- Drives a cam wheel at half the speed of a small gear motor, 30 rpm, a few turns a day, without grease.
- Datum: the motor's mounting face, measured out along its shaft.
- Shaft ⌀4, with a flat that leaves 3.5 mm, from 2 to 18 mm out; the flat ends in a shoulder at 2 mm.
- A push-on ring sits on the shaft from 16.1 mm outward and keeps the pinion on.
- Mating wheel: acetal, 34 teeth, module 1, 20°, from 11.5 to 14.5 mm out. Centres 25.5 to 25.8 mm, as the load takes up play.
- A bracket sheet covers the first 1.5 mm.
- About 5 N at the teeth in use. If the wheel jams, the motor gives 300 N mm.
- 3,000 a year.

Half speed against 34 teeth means 17, with a pitch diameter of 17 mm. Nylon runs dry against acetal, and a mould makes teeth, hub and flatted bore in one shot.

A jam puts 300 / 8.5 = 35 N on a tooth. Over the 3 mm of contact, with a form factor of 0.3, that is 39 MPa, which PA6 bears for a moment; normal running is a seventh of it.

The teeth are 6 mm wide, 1.5 mm past the wheel at each side, so end play does no harm. A ring-shaped recess 4 mm deep leaves a 1.25 mm rim under the teeth and a 2 mm web, which keeps the walls thin and even. The 7.6 mm hub runs back to 2.2 mm from the motor, so the shaft's shoulder and the ring hold the pinion without a screw. The bore is 0.1 mm over the shaft.

The model, in CadQuery:

```python
"""Pinion. Driven by the shaft's flat, between the flat's shoulder and a push-on ring; a gap between two teeth faces the wheel.

z runs along the shaft toward the motor, whose mounting face is at z = 55.52.
"""

from math import acos, cos, pi, radians, sin, sqrt, tan
import cadquery as cq

DRAFT = 1
GAUGE = 1.52
MODULE = 1
PINION_TEETH = 17
MESH_ANGLE = 115
BACKLASH = 0.25
MOTOR_SHAFT = 4
MOTOR_FLAT = 3.5
PINION_X = (39.5, 45.5)
MOTOR_FLAT_Z = (2, 18)  # from the motor's face
CHEEK_X = (-37.3, 54)


def peg(d, z0, z1, draft=DRAFT):
    """A drafted round boss or core pin: d across at z0, narrowing toward z1."""
    height = abs(z1 - z0)
    way = cq.Vector(0, 0, 1 if z1 > z0 else -1)
    cone = cq.Solid.makeCone(d / 2, d / 2 - height * tan(radians(draft)), height, cq.Vector(0, 0, z0), way)
    return cq.Workplane(obj=cone)


MOTOR_X = CHEEK_X[1] + GAUGE


def gear(teeth):
    """Involute outline, 20 degrees, with a tooth on +x."""
    pitch = MODULE * teeth / 2
    base, root, tip = pitch * cos(radians(20)), pitch - 1.25 * MODULE, pitch + MODULE
    involute = lambda r: tan(acos(base / r)) - acos(base / r)
    half = lambda r: (pi * MODULE - BACKLASH) / 4 / pitch + involute(pitch) - involute(max(r, base))
    at = lambda r, angle: (r * cos(angle), r * sin(angle))
    step = 2 * pi / teeth
    outline = cq.Workplane("XY").moveTo(*at(root, half(root) - step))
    for k in range(teeth):
        a = k * step
        outline = (
            outline.lineTo(*at(root, a - half(root)))
            .lineTo(*at(base, a - half(base)))
            .threePointArc(at(pitch, a - half(pitch)), at(tip, a - half(tip)))
            .lineTo(*at(tip, a + half(tip)))
            .threePointArc(at(pitch, a + half(pitch)), at(base, a + half(base)))
            .lineTo(*at(root, a + half(root)))
        )
    return outline.close()


def flatted(d, flat):
    x = flat - d / 2
    y = sqrt((d / 2) ** 2 - x**2)
    return cq.Workplane("XY").moveTo(x, -y).threePointArc((-d / 2, 0), (x, y)).close()


pinion = (
    gear(PINION_TEETH)
    .extrude(PINION_X[1] - PINION_X[0])
    .rotate((0, 0, 0), (0, 0, 1), MESH_ANGLE + 180 + 180 / PINION_TEETH)
    .translate((0, 0, PINION_X[0]))
)
recess = peg(12, PINION_X[0], PINION_X[1] - 2).cut(peg(7.6, PINION_X[1] - 2, PINION_X[0]))
bore = flatted(MOTOR_SHAFT + 0.1, MOTOR_FLAT + 0.1).extrude(MOTOR_FLAT_Z[1]).translate((0, 0, PINION_X[0]))

result = (
    pinion.cut(recess)
    .union(peg(7.6, PINION_X[1], MOTOR_X - MOTOR_FLAT_Z[0] - 0.2))
    .cut(bore)
)
```
